- **Purpose:** closes the cage of a needle thrust bearing from above, once the rollers are in. Heights are from the lower machine face, radii from the shaft axis.
- **Rollers:** 14, equally spaced from 0°, 2.0 x 4.5 mm, axes radial at height 1.0, middles at radius 8.5. They must not escape upward, and need about 0.2 mm end play. The tray below stops them downward, at radii 7.6 to 9.4.
- **Tray:** floor at height 0.5 between walls at radii 5.335 and 11.6, with inside bends of 0.15. Its rims will close over this part's edges, reaching radii 5.485 and 11.4, with undersides there at about height 1.3.
- **Tray's slots:** at 90° and 270°, 1.1 mm wide, radii 10.59 to 11.59, open from height 0.5 down to 0.2. The two sets of windows must stay in line without anyone aligning them.
- **Upper machine face:** height 2.0; never to be touched, though the cage floats a little.
- **Duty:** no thrust; it turns at 2,000 rpm, rubbed by rollers that spin at 17,000 rpm, in splashed oil up to 100 °C.
- **Quantity:** 1,000,000 a year.

The part must reach over the rollers yet stand on a floor below their axes. One 0.3 mm DC01 sheet, drawn into two bands with a channel between, does both. Its skirts and channel rest on the floor, and its top is at 1.8 mm, 0.2 mm under the machine face.

On the bands the windows are 1.85 mm wide, so four lips per roller hold it down near its ends. Across the channel the sheet passes the roller's widest line, so the window opens to 2.15 mm there. That also lets the cover go down over the rollers.

The shoulders are rounded 0.9 and 1.0 mm, which gives the rims a slope to close on. The skirts' feet are rounded 0.1 mm; square ones would ride up the tray's bends by about 0.04 mm.

Two chamfered tabs, 1.0 mm wide, drop into the slots. Windows are pierced after drawing so they keep their width, and a thin hardened case resists the rollers.

The model, in CadQuery:

```python
"""Cage cover."""

import math
import cadquery as cq

ROLLERS = 14
ROLLER_D = 2.0  # ISO 3096 needle diameter, 0/-0.01, one bearing's set from one gauge of 0.002; it sets the height
PITCH_R = 8.5
BORE_D = 10.07  # ISO 3031 bore, 10 +0.025/+0.115, centred by a 10 h8 shaft
OUTSIDE_D = 23.8  # ISO 3031 outside, 24 -0.11/-0.32
CAGE_H = 1.6
SHEET = 0.3  # strip of both halves
PLAY = 0.05  # between each skirt and its wall, which is drawn to size
BEND = 0.15  # inside radius at the floor
INNER_SHOULDER, OUTER_SHOULDER = 0.9, 1.0
FOOT_EDGE = BEND - PLAY  # each skirt's foot is coined round, to stand on the floor beside the tray's bend
CHANNEL_R = 8.35
CHANNEL_W = 1.8  # at its floor
CHANNEL_LEAN = 15
CHANNEL_EDGE, CHANNEL_ROOT = 0.7, 0.3
WINDOW_L = 4.7
LIP_GAP = 1.85  # +-0.02, narrower than the roller: the lips of both halves guide it and keep it in
RELIEF_W = 2.15  # wider than the roller: the oil passes here
RAMP_L = 0.45  # from lip to relief
COVER_RELIEF_L = 2.6
WINDOW_CORNER = 0.15
KEY_ANGLES = (90, 270)  # each midway between two windows
TAB_W, TAB_L, TAB_LEAD = 1.0, 0.25, 0.1
ROLLER_R = ROLLER_D / 2
AXIS_Z = ROLLER_R
BOTTOM_Z, TOP_Z = AXIS_Z - CAGE_H / 2, AXIS_Z + CAGE_H / 2
FLOOR_Z = BOTTOM_Z + SHEET
CHANNEL_Z = FLOOR_Z + SHEET
BORE_R, OUTSIDE_R = BORE_D / 2, OUTSIDE_D / 2
WALL_IN, WALL_OUT = BORE_R + SHEET, OUTSIDE_R - SHEET
SKIRT_IN, SKIRT_OUT = WALL_IN + PLAY, WALL_OUT - PLAY


def window(end_w, middle_w, middle_r, middle_l):
    """Corners of the window on +x: one width at both ends, another in the middle."""
    near, far = middle_r - middle_l / 2, middle_r + middle_l / 2
    steps = [(PITCH_R - WINDOW_L / 2, end_w), (near - RAMP_L, end_w), (near, middle_w),
             (far, middle_w), (far + RAMP_L, end_w), (PITCH_R + WINDOW_L / 2, end_w)]
    return [(x, -w / 2) for x, w in steps] + [(x, w / 2) for x, w in reversed(steps)]


COVER_WINDOW = window(LIP_GAP, RELIEF_W, CHANNEL_R, COVER_RELIEF_L)  # lips on both bands, above the roller's axis


def cover_section():
    """Skirt, band, channel, band, skirt. Both skirts and the channel stand on the tray's floor."""
    root = CHANNEL_W / 2
    mouth = root + (TOP_Z - CHANNEL_Z) * math.tan(math.radians(CHANNEL_LEAN))
    # the underside of the channel is wider by this much on each side
    wider = SHEET * math.tan(math.radians(90 - CHANNEL_LEAN) / 2)
    under_root, under_mouth = root + wider, mouth + wider
    under_z = TOP_Z - SHEET
    # x, z and radius of each corner
    corners = [
        (SKIRT_IN + SHEET, FLOOR_Z, 0),
        (SKIRT_IN, FLOOR_Z, FOOT_EDGE),
        (SKIRT_IN, TOP_Z, INNER_SHOULDER),
        (CHANNEL_R - mouth, TOP_Z, CHANNEL_EDGE),
        (CHANNEL_R - root, CHANNEL_Z, CHANNEL_ROOT),
        (CHANNEL_R + root, CHANNEL_Z, CHANNEL_ROOT),
        (CHANNEL_R + mouth, TOP_Z, CHANNEL_EDGE),
        (SKIRT_OUT, TOP_Z, OUTER_SHOULDER),
        (SKIRT_OUT, FLOOR_Z, FOOT_EDGE),
        (SKIRT_OUT - SHEET, FLOOR_Z, 0),
        (SKIRT_OUT - SHEET, under_z, OUTER_SHOULDER - SHEET),
        (CHANNEL_R + under_mouth, under_z, CHANNEL_EDGE - SHEET),
        (CHANNEL_R + under_root, FLOOR_Z, CHANNEL_ROOT + SHEET),
        (CHANNEL_R - under_root, FLOOR_Z, CHANNEL_ROOT + SHEET),
        (CHANNEL_R - under_mouth, under_z, CHANNEL_EDGE - SHEET),
        (SKIRT_IN + SHEET, under_z, INNER_SHOULDER - SHEET),
    ]
    points = [(x, z) for x, z, _ in corners]
    section = cq.Sketch().polygon(points + points[:1])
    for x, z, radius in corners:
        if radius:
            section = section.reset().vertices(cq.selectors.NearestToPointSelector((x, z, 0))).fillet(radius)
    return section.reset()


def cover_tabs():
    """The outer skirt runs on down as a tab at each key; its chamfers find the slot."""
    bar = (
        cq.Workplane("XY", origin=(0, 0, FLOOR_Z - TAB_L))
        .box(OUTSIDE_R, TAB_W, TAB_L + FOOT_EDGE, centered=(False, True, False))
        .edges("|X and <Z")
        .chamfer(TAB_LEAD)
    )
    tabs = cq.Workplane("XY")
    for angle in KEY_ANGLES:
        tabs = tabs.add(bar.rotate((0, 0, 0), (0, 0, 1), angle))
    tabs = tabs.combine()
    skirt = cq.Workplane("XY").circle(SKIRT_OUT).circle(SKIRT_OUT - SHEET).extrude(TOP_Z)
    return tabs.intersect(skirt)


def cage_half(section, window_corners):
    """A ring of that section, with a window for each roller."""
    half = cq.Workplane("XZ").placeSketch(section).revolve(360, (0, 0, 0), (0, 1, 0))
    opening = (
        cq.Workplane("XY")
        .polyline(window_corners)
        .close()
        .extrude(ROLLER_D)
        .edges("|Z")
        .fillet(WINDOW_CORNER)
    )
    for i in range(ROLLERS):
        half = half.cut(opening.rotate((0, 0, 0), (0, 0, 1), i * 360 / ROLLERS))
    return half


result = cage_half(cover_section(), COVER_WINDOW).union(cover_tabs())
```
